In a plate washer, a tray runs on one round rod and would roll about it. A rail beside the rod has to stop that. Measure x from the side of the slider's body towards the rail, z up from the machine's base plate.

- The plastic slider under the tray has a tongue 5.75 mm thick and 24 mm long. Its underside is at z = 7.05 and it reaches to x = 6.
- The slider travels 161 mm.
- The tongue presses down with up to 20 N, and must also be kept from lifting.
- The tray's underside passes at z = 26; the base plate ends at x = 20.
- The tongue runs dry, with occasional splashes.
- Quantity: 200 a year.

The tongue has to be held from below and above, so the rail is a bar with a groove in its side. I saw it from 6061 flat bar, 16 x 20 mm, then drill and groove it. The aluminium stays bare, since the dry plastic tongue presses on it with only about 0.2 MPa.

The groove is 6 mm high and starts 7 mm above the base, so the tongue has 0.05 mm below it and 0.2 mm above. It is 6 mm deep. With the rail's face 1 mm clear of the slider's body, the tongue also keeps 1 mm from the groove's floor and can't bind sideways.

The tongue sweeps 161 + 24 = 185 mm, so 200 mm of length covers it with some margin. Three M3 screws pass down through the solid part behind the groove, 88 mm apart, with 3.3 mm of metal on either side of each hole. Their heads stay 3 mm below the tray.

The part in CadQuery (millimetres):

```python
"""Rail. Here x = 0 is the middle of its width, which is x = 9 in the brief; z = 0 is the top of the base plate, as there."""

import cadquery as cq

M3_FREE = 3.4

RAIL_W = 16
RAIL_H = 20
RAIL_L = 200
GROOVE_Z = 7
GROOVE_H = 6
GROOVE_DEPTH = 6
RAIL_SCREWS = [(3, -88), (3, 0), (3, 88)]

groove = (
    cq.Workplane("XY", origin=(-RAIL_W / 2, -RAIL_L / 2, GROOVE_Z))
    .box(GROOVE_DEPTH, RAIL_L, GROOVE_H, centered=False)
)

rail = (
    cq.Workplane("XY")
    .box(RAIL_W, RAIL_L, RAIL_H, centered=(True, True, False))
    .cut(groove)
    .faces(">Z")
    .workplane(origin=(0, 0, RAIL_H))
    .pushPoints(RAIL_SCREWS)
    .hole(M3_FREE)
)

result = rail
```
